We need the front cap of a camera drone's hull. It closes over the electronics and comes off for repair. It carries no flight load. Positions are in mm from the rotor centre on the ground, x forward and z up.

- The hull it joins ends at x 76: 117 wide, from z 148 to 244, wall 1.2.
- Fixing: two M2.5 threads in a plate whose underside is at z 178.8, at x 88, y ±39, reached from below.
- Inside: boards 64 wide reach x 126; a fan at x 81 to 107 reaches z 225.
- A camera tray, 62 wide, hangs through the belly below z 166 as far as x 120 and sways 3 mm.
- Two range sensors, 8 across and 9 long, look ahead at y ±21.5, z 172.
- A 10 mm lamp with a 6 mm stem sits on each flank at x 115, z 164.
- Outside, the two front arms run out at 45 degrees. Their sockets, 32 across, begin at x 69, y ±69, z 220.

Keep behind x 210. Dry outdoor use; 20 a year.

A cap that slides on from the front needs one locating edge and a few screws. A 4 mm lip enters the hull with 0.3 mm to spare and lines up the skins; two M2.5 screws from below hold it. Their 7.2 mm bosses run from the belly up to the plate, so tightening them does not bend the skin.

I print it in PA12 with a 1.2 mm wall, standing on its seam. A mould for this closed, tapering shape makes no sense at 20 a year.

The skin tapers to a flat tip, 26 by 24 mm, at x 187. Beside the tip are two tubes, 10.8 mm across, bored 8.3 mm and 10 deep, so each sensor sits 1 mm back from the rim. A 4.4 mm hole behind lets its lead out. The lamps lie in shallow 10.3 mm seats with thickened skin behind. The belly is cut 68 mm wide as far as x 123, which gives the tray its 3 mm. The skin clears the arms' sockets by over 1 mm, also while the cap slides off.

The part in build123d (millimetres):

```python
"""Nose."""

import math
from functools import cache
from build123d import *

UP = (Align.CENTER, Align.CENTER, Align.MIN)
DOWN = (Align.CENTER, Align.CENTER, Align.MAX)
CUT = Mode.SUBTRACT
SIDES = (-1, 1)  # right, left
FAR = 400  # a cut that runs right through
FIT = 0.3  # play of a printed piece: on the diameter of a bore, on each side of the lip


def pairs(*spots):
    """Each spot on the right and on the left."""
    return [(x, side * y) for x, y in spots for side in SIDES]


DIAGONAL = 450
ARM_R = DIAGONAL / 2
ARM_ANGLES = (-45, 135, 45, -135)  # rotors 1 to 4: front right, rear left, front left, rear right
HULL = [
    (-166, 38, 174, 235, 2.9),
    (-145, 51, 166, 240, 2.9),
    (-105, 63, 155, 245, 2.9),
    (-58, 65, 147, 248, 2.9),
    (0, 63, 145, 252, 2.9),
    (62, 60, 147, 247, 2.9),
    (110, 53, 152, 234, 2.9),
    (150, 40, 158, 215, 2.8),
    (187, 13, 163, 187, 2.3),
]
TAIL_X, NOSE_X = HULL[0][0], HULL[-1][0]
WALL = 1.2
FRONT_SEAM = 76
LIP = 4
BOSS_D, BOSS_HOLE, BOSS_BORE = 7.2, 2.9, 5  # for an M2.5 cap screw
NOSE_SCREWS = pairs((88, 39))
BELLY_SEAT = 2.5  # floor of a boss under its screw
EYE_X, EYE_Y, EYE_Z, EYE_D, EYE_L = 178, 21.5, 172, 8, 9
LAMP_D = 10
LAMP_STEM = 6
LAMP_STEM_L = 4
NOSE_LAMP = (115, 164, -0.5)
PLATE_T = 1.21
DECK_Z = 180
KEEL_Z = DECK_Z - PLATE_T
SPAR_Z, ARM_RISE = 235, 5
SOCKET_S = -128
STUB = (22, 17.5, -1.2)
STUB_S = -157
CHIN_X, CHIN_L, CHIN_W, CHIN_Z, CHIN_TOP = 81, 78, 62, 145.5, 166
CHIN_SWAY = 3  # room all round the chin tray, which swings on its dampers clear of the hull
SPAR_FRAME = Pos(ARM_R, 0, SPAR_Z) * Rot(0, -ARM_RISE, 0)  # of an arm that points along x


def facing(point, way):
    """A place whose z axis points that way."""
    return Location(Plane(point, z_dir=way))


def flat(spots, z):
    return [(x, y, z) for x, y in spots]


def hexagon(width, height, offset, grow=0):
    """Section of an arm: flat on top, with a crease along each side."""
    w, h = width / 2 + 1.15 * grow, height / 2 + grow
    with BuildSketch() as section:
        Polygon(*[(u, v + offset) for u, v in ((w, 0), (w / 2, h), (-w / 2, h), (-w, 0), (-w / 2, -h), (w / 2, -h))], align=None)
        fillet(section.vertices(), 2 + grow)
    return section.sketch


def hull_row(x):
    """Half width, keel, crown and fullness at x, on smooth curves through the rows."""
    k = max(0, min(len(HULL) - 2, sum(row[0] <= x for row in HULL) - 1))
    step = HULL[k + 1][0] - HULL[k][0]
    t = (x - HULL[k][0]) / step

    def slope(i, j):
        if i in (0, len(HULL) - 1):
            a, b, inner = (0, 1, 1) if i == 0 else (i - 1, i, i - 1)
            return 2 * (HULL[b][j] - HULL[a][j]) / (HULL[b][0] - HULL[a][0]) - slope(inner, j)
        before, after = HULL[i][0] - HULL[i - 1][0], HULL[i + 1][0] - HULL[i][0]
        return ((HULL[i][j] - HULL[i - 1][j]) / before * after + (HULL[i + 1][j] - HULL[i][j]) / after * before) / (before + after)

    return [(1 + 2 * t) * (1 - t) ** 2 * HULL[k][j] + t * t * (3 - 2 * t) * HULL[k + 1][j] + step * t * (1 - t) * ((1 - t) * slope(k, j) - t * slope(k + 1, j)) for j in range(1, 5)]


def hull_side(x, z):
    """Half width of the hull at that height."""
    half, keel, crown, n = hull_row(x)
    return half * (1 - abs((2 * z - keel - crown) / (crown - keel)) ** n) ** (1 / n)


def on_flank(x, z, side):
    """A place on the flank whose z axis points outward."""
    normal = (hull_side(x - 0.5, z) - hull_side(x + 0.5, z), side, hull_side(x, z - 0.5) - hull_side(x, z + 0.5))
    return facing((x, side * hull_side(x, z), z), normal)


def hull_section(x, inset=0):
    """The hull's section at x, drawn in by a wall's thickness."""
    (half, keel, crown, n), behind, ahead = hull_row(x), hull_row(x - 0.5), hull_row(x + 0.5)
    side, below, above = (inset * math.hypot(1, b - a) for a, b in zip(behind[:3], ahead[:3]))
    half, keel, crown = half - side, keel + below, crown - above
    points = []
    for k in range(32):
        u, v = math.sin(k * math.pi / 16), -math.cos(k * math.pi / 16)
        reach = (abs(u) ** n + abs(v) ** n) ** (-1 / n)
        points.append(Vector(x, half * u * reach, (keel + crown) / 2 + (crown - keel) / 2 * v * reach))
    return Wire([Edge.make_spline(points, periodic=True, parameters=list(range(33)))])


@cache
def hull(inset=0):
    """The teardrop, or with an inset the room inside it."""
    start, length = TAIL_X + inset, NOSE_X - TAIL_X - 2 * inset
    return Solid.make_loft([hull_section(start + length * k / 18, inset) for k in range(19)])


def slab(x0, x1, z0=0, z1=FAR):
    return Solid.make_box(x1 - x0, FAR, z1 - z0, Plane((x0, -FAR / 2, z0)))


def lip(x, way):
    """The ring on which the nose or tail enters the middle shells, and its root in the wall."""
    inside = hull_section(x, 2 * WALL + FIT)
    with BuildPart() as ring:
        extrude(Face(hull_section(x, WALL + FIT), [inside]), LIP, dir=(way, 0, 0))
        extrude(Face(hull_section(x, 0.6 * WALL), [inside]), WALL, dir=(-way, 0, 0))
    return ring.part


def arm_openings():
    """Ways for the roots of the four arms through the hull; all of them miss this cap."""
    width, height, offset = STUB
    with BuildPart() as opening:
        extrude(Plane.YZ.offset(STUB_S - 6) * hexagon(*STUB, FIT), SOCKET_S - STUB_S + 6)
        with Locations(((STUB_S - 6 + SOCKET_S) / 2, 0, offset + 0.6)):
            Box(SOCKET_S - STUB_S + 6, width + FIT, 4)
    return [Rot(0, 0, angle) * SPAR_FRAME * opening.part for angle in ARM_ANGLES]


def chin_opening():
    with BuildPart() as opening:
        with Locations((CHIN_X, 0, CHIN_Z - 5)):
            Box(CHIN_L + 2 * CHIN_SWAY, CHIN_W + 2 * CHIN_SWAY, CHIN_TOP - CHIN_Z + 5, align=UP)
    return opening.part


def lamp_seats(spot):
    x, z, proud = spot
    return [on_flank(x, z, side) * Pos(0, 0, proud) for side in SIDES]


def eye_seats():
    return [facing((EYE_X, side * EYE_Y, EYE_Z), (1, 0, 0)) for side in SIDES]


with BuildPart() as room:
    add(hull(WALL))
    with Locations(*flat(NOSE_SCREWS, KEEL_Z)):
        Cylinder(BOSS_D / 2, 40, align=DOWN, mode=CUT)
    with Locations(*lamp_seats(NOSE_LAMP)):
        Cylinder(LAMP_D / 2 + 1.2, 2 * LAMP_STEM_L - 2, mode=CUT)
with BuildPart() as nose:
    add(hull())
    add(slab(FRONT_SEAM, FAR), mode=Mode.INTERSECT)
    add(room.part, mode=CUT)
    add(lip(FRONT_SEAM, -1))
    with Locations(*eye_seats()):
        Cylinder(EYE_D / 2 + 1.4, EYE_L + 8, align=DOWN)
        Cylinder((EYE_D + FIT) / 2, EYE_L + 1, align=DOWN, mode=CUT)
        Cylinder((EYE_D + FIT) / 2, 6, align=UP, mode=CUT)
        Cylinder(2.2, EYE_L + 12, align=DOWN, mode=CUT)
    add([*arm_openings(), chin_opening()], mode=CUT)
    with Locations(*flat(NOSE_SCREWS, KEEL_Z - BELLY_SEAT)):
        Cylinder(BOSS_BORE / 2, 40, align=DOWN, mode=CUT)
        Cylinder(BOSS_HOLE / 2, 10, mode=CUT)
    with Locations(*lamp_seats(NOSE_LAMP)):
        Cylinder((LAMP_D + FIT) / 2, 5, align=UP, mode=CUT)
        Cylinder((LAMP_STEM + FIT) / 2, 10, mode=CUT)

result = nose.part
```
